A hydraulic cylinder on a folding machine needs its rod end closed, sealed and guided by a part that can be taken out to change the seals. The barrel has a 63 mm bore and is 76 mm outside; its last 54 mm may be machined as needed. The chromed rod measures 35 mm. Measured inward from the barrel's end, a 6 mm oil port enters the bore at 49 mm and must stay open, and the piston has to be stopped at 54 mm. Oil works at 140 bar, and the piston can strike with 43.6 kN. Mill scale and dust settle on the rod. At two for each machine, 120 are made a year.

To come out for new seals, the gland screws in: M68 × 2, with a 6 mm flange that seats on the barrel's end. The thread leaves 4 mm of barrel wall. Over about 18.5 mm of thread, 43.6 kN gives a shear stress near 23 MPa. Two 6 mm holes in the face take a pin spanner.

It is turned from C45 in one piece, 60 mm long. The inner 9 mm is stepped down to 54.9 mm diameter. This nose stops the piston at 54 mm and leaves a 4 mm ring of space in front of the port.

The bore is 35.4 mm, so the rod runs on guide strips, in two grooves 9.7 mm wide, and not on steel. Outside them come a groove for a U-ring, 45 mm in diameter and 8 mm wide, and one for a wiper against the scale. An O-ring behind the thread seals the barrel.

The part in OpenSCAD (millimetres):

```openscad
// Fold cylinder gland. Screws into the barrel until its flange seats; origin in its outer face, which has two holes for a pin spanner.

$fn = 96;
eps = 0.01;

SIDES = [1, -1];  // a spanner hole on each side of the axis
THREAD_RELIEF = 4;
GLAND_L = 60;
GLAND_FLANGE = 6;
GLAND_THREAD_END = 30;
GLAND_PLAY = 0.1;
STOP_L = 9;
GUIDE_GAP = 0.4;
STRIP_T = 1.5;
ROD_STRIP = 9.7;
ROD_STRIP_ZS = [-55, -34];
ROD_SEAL = [5, 8];  // depth and width of the groove
WIPER = [4, 5];
ROD_SEAL_Z = -19;
WIPER_Z = -7;
WIPER_LIP = 2.75;
GLAND_GROOVES = [
    [WIPER_Z, WIPER],
    [ROD_SEAL_Z, ROD_SEAL],
    for (z = ROD_STRIP_ZS) [z, [STRIP_T, ROD_STRIP]]
];
GLAND_RING = [2.8, 4.8];
GLAND_RING_Z = -48;
SPANNER_HOLE = 6;
SPANNER_DEPTH = 5;

// The cylinder's sizes
ram_bore = 63;
ram_rod = 35;
ram_tube = 76;
ram_thread = ram_bore + 5;

r = ram_tube / 2;
thread = ram_thread / 2;
land = (ram_bore - GLAND_PLAY) / 2;
bore = (ram_rod + GUIDE_GAP) / 2;
nose = STOP_L - GLAND_L;

// A blind hole down from z = 0 that ends in the point of a drill of 140 degrees.
module pointed_hole(d, depth) {
    rotate_extrude()
        polygon([
            [0, -depth - d / 2 * tan(20)],
            [d / 2, -depth],
            [d / 2, eps],
            [0, eps]
        ]);
}

// Profile of a groove from a shaft or bore of diameter d to its root, between z and z + width.
module groove(d, root, z, width) {
    mouth = d / 2 + sign(d - root) * eps;
    translate([min(mouth, root / 2), z])
        square([abs(mouth - root / 2), width]);
}

// Half section: radius along x, z along y.
module section() {
    difference() {
        polygon([
            [bore, -GLAND_L],
            [land - 4, -GLAND_L],
            [land - 4, nose],
            [land - 0.5, nose],
            [land, nose + 1],
            [land, -GLAND_THREAD_END],
            [thread - 1.5, -GLAND_THREAD_END],
            [thread, 1.5 - GLAND_THREAD_END],
            [thread, -GLAND_FLANGE],
            [r, -GLAND_FLANGE],
            [r, -1],
            [r - 1, 0],
            [bore, 0]
        ]);
        groove(ram_thread, ram_thread - 3, -GLAND_FLANGE - THREAD_RELIEF, THREAD_RELIEF);
        groove(ram_bore, ram_bore - 2 * GLAND_RING[0], GLAND_RING_Z, GLAND_RING[1]);
        for (g = GLAND_GROOVES)
            groove(ram_rod, ram_rod + 2 * g[1][0], g[0], g[1][1]);
        // clearance for the wiper's lip
        translate([0, WIPER_Z])
            square([ram_rod / 2 + WIPER_LIP, -WIPER_Z + eps]);
    }
}

difference() {
    rotate_extrude()
        section();
    for (s = SIDES)
        translate([s * (ram_bore / 2 - 4), 0, 0])
            pointed_hole(SPANNER_HOLE, SPANNER_DEPTH);
}
```
